A winch servo's output gear turns its position sensor through this part. If an owner forces the drum past its range, the part has to let go before the sensor is harmed, then take hold again.

- Gear side: a blind slot, 4.1 × 3.9 mm and 3.7 deep, open downward, with a 0.3 mm lead-in.
- Sensor side: a plastic spindle on the same axis, with two flats 2.2 mm apart and 3.75 mm long. Along them its round parts narrow from 2.7 mm across to 2.6. Its tapered end lies 0.35 mm below the slot's ceiling.
- Below the slot: the spindle comes up through a fixed stud, which ends 0.5 mm under the slot's mouth.
- It carries 2.4 N·mm in use and lets go below 10 N·mm. The sensor's end stop stands 12.5, measured at the spindle.
- It takes hold again every half turn.
- It is pushed onto the spindle first; the gear is then lowered over it.
- Grease and some damp. Needed: 10,000 a year.

A rigid coupling can't slip, so this is a U-shaped spring that pinches the spindle's flats. Turned too hard, the spindle's round parts push the legs open, and they snap shut on the flats half a turn later. The slip torque is estimated at 5 N·mm, between the limits, and has to be tested.

It is stamped and bent from hard stainless 301 strip, 0.15 mm thick. When the round parts hold the legs open, each presses with about 6.2 N at 2.9 mm from the back, which bends the strip to about 1200 MPa. Full-hard 301 may yield at 965, so the strip has to be of a harder temper, with a tensile strength of at least 1700 MPa, and bent across its rolling direction. The strip is 4.0 mm wide and turns with the 4.1 mm side of the slot. Across the legs it measures 3.0 mm, which leaves them room to open within 3.9.

The program draws the legs leaning in by 10° and 2.0 mm apart at the narrowest, 0.1 mm into each flat. They are bent 4° further before fitting, to 14°, and the flats hold them at about 8°, so they pinch the flats with an estimated 3.3 N. Their ends flare outward to ride over the spindle's tapered end. All bends have a radius of 0.7 mm to the middle of the strip, gentle enough for hard strip. The back lies flat on the spindle's end, under the slot's ceiling. The legs' tips hang 0.27 mm out of the slot and clear the stud by 0.23.

The part in CadQuery (millimetres):

```python
"""Drive clip. The middle of its back lies on X, and its legs point toward +Y, which is down in the servo."""

import math
import cadquery as cq

SPINDLE_FLATS = 2.2
STRIP_THICK, STRIP_BEND = 0.15, 0.7  # the bends' radius is to the middle of the strip
CLIP_W, CLIP_LEG, CLIP_LIP = 4.0, 2.0, 0.5
CLIP_LEAN = 10
CLIP_FLARE = 25
CLIP_BITE = 0.1  # how far each leg is drawn into its flat


def course(moves):
    """The middle line of a bent strip. A move is a straight length, or (angle, radius) for a bend to the left."""
    line, way = cq.Workplane("XY"), 0
    for move in moves:
        if isinstance(move, tuple):
            angle, radius = move
            chord = 2 * radius * math.sin(math.radians(abs(angle) / 2))
            toward = math.radians(way + angle / 2)
            line = line.tangentArcPoint((chord * math.cos(toward), chord * math.sin(toward)))
            way += angle
        else:
            line = line.polarLine(move, way)
    return line.wire().val()


def bent_strip(path, wide):
    """Sweeps the strip along a course; it stands on z = 0."""
    return (
        cq.Workplane("YZ")
        .center(0, wide / 2)
        .rect(STRIP_THICK, wide)
        .sweep(path, transition="transformed")
    )


CLIP_BACK = (SPINDLE_FLATS - 2 * CLIP_BITE + STRIP_THICK
             + 2 * CLIP_LEG * math.sin(math.radians(CLIP_LEAN)) + 2 * STRIP_BEND * (1 - 2 * math.cos(math.radians(CLIP_LEAN))))
CLIP_SIDE = [(90 + CLIP_LEAN, STRIP_BEND), CLIP_LEG, (-CLIP_LEAN - CLIP_FLARE, STRIP_BEND), CLIP_LIP]

result = bent_strip(course([CLIP_BACK / 2, *CLIP_SIDE]), CLIP_W).mirror("YZ", union=True)
```
